An energy chain feeds the carriage that runs along a robot's boom. Its lower run needs something to lie in, fixed to the boom's side.

Measure along the boom from 1 mm inside its tip, and outward from the vertical mounting face. The chain is 28 wide and 20 high, with its centre 35 out. Its fixed bracket stands at 874 and has two M4 threads from below, 12.5 to each side of the chain's centre. The chain lies between there and the tip. From the bracket back to 1,884, an 8 mm hose and a 6 mm cable must be carried too. The carriage passes 58 out from the mounting face. The face can be tapped M5 anywhere beyond 107; nearer the tip, a slot for the axle of the belt's idler runs through it.

The carriage runs at 4.5 m/s, and the boom swings at 160°/s, so the chain is thrown sideways. Oil mist. 150 a year.

One constant section along the boom can hold chain, hose and cable, so the tray is sawn from an extrusion in 6063-T6 and drilled in a jig. At 1,960 long it carries the chain from bracket to tip, and hose and cable behind it.

The section is a channel 55 wide and 45 high with 2 mm walls, which passes 3 inside the carriage. The chain's centre is 35 out, so the back wall is too far away to guide it. A rib, 14 high, stands 15 to 17 out instead. Rib and outer wall each leave the chain 4 mm, which limits how far a swing can throw it.

Seven M5 screws, 290 apart, hold the back wall. The outer wall would bar the screwdriver, so it has a 10 mm hole opposite each. Two 4.5 mm holes in the floor take the bracket's screws. Powder coat protects it.

The model, in CadQuery:

```python
"""Hose tray: x outward from the mounting face, y up, z along the boom from 1 mm inside its tip.

BEAM_TIP, TRAY_AT, CHAIN_X and CHAIN_FIXED are in the boom's own coordinates, whose origin lies on the axis that it swings about."""

import cadquery as cq

CLEAR = {4: 4.5, 5: 5.5}  # ISO 273, medium

BEAM_TIP = -2060
TRAY_W, TRAY_H, TRAY_T, TRAY_L, TRAY_AT = 55, 45, 2, 1960, (-72, BEAM_TIP + 1, -216)  # the carriage's energy chain rolls in this channel
TRAY_RIB, TRAY_RIB_H = 15, 14  # the rib keeps the chain, whose near side runs 21 from the mounting face, within 4 of its line
TRAY_SECTION = [(0, 0), (TRAY_W, 0), (TRAY_W, TRAY_H), (TRAY_W - TRAY_T, TRAY_H), (TRAY_W - TRAY_T, TRAY_T), (TRAY_RIB + TRAY_T, TRAY_T), (TRAY_RIB + TRAY_T, TRAY_RIB_H), (TRAY_RIB, TRAY_RIB_H), (TRAY_RIB, TRAY_T),
                (TRAY_T, TRAY_T), (TRAY_T, TRAY_H), (0, TRAY_H)]
TRAY_SCREWS = [(20, 170 + 290 * k) for k in range(7)]
CHAIN_X = -107
CHAIN_FIXED = -1185
CHAIN_BOLTS = [(-12.5, 0), (12.5, 0)]

drivers_ways = cq.Workplane("YZ", origin=(TRAY_W - TRAY_T, 0, 0)).pushPoints(TRAY_SCREWS).circle(10 / 2).extrude(TRAY_T)
tray_screws = cq.Workplane("YZ").pushPoints(TRAY_SCREWS).circle(CLEAR[5] / 2).extrude(TRAY_T)
chain_screws = (
    cq.Workplane("XZ", origin=(TRAY_AT[0] - CHAIN_X, 0, CHAIN_FIXED - TRAY_AT[1]))
    .pushPoints(CHAIN_BOLTS)
    .circle(CLEAR[4] / 2)
    .extrude(-TRAY_T)
)

tray = (
    cq.Workplane("XY")
    .polyline(TRAY_SECTION)
    .close()
    .extrude(TRAY_L)
    .cut(drivers_ways)
    .cut(tray_screws)
    .cut(chain_screws)
)

result = tray
```
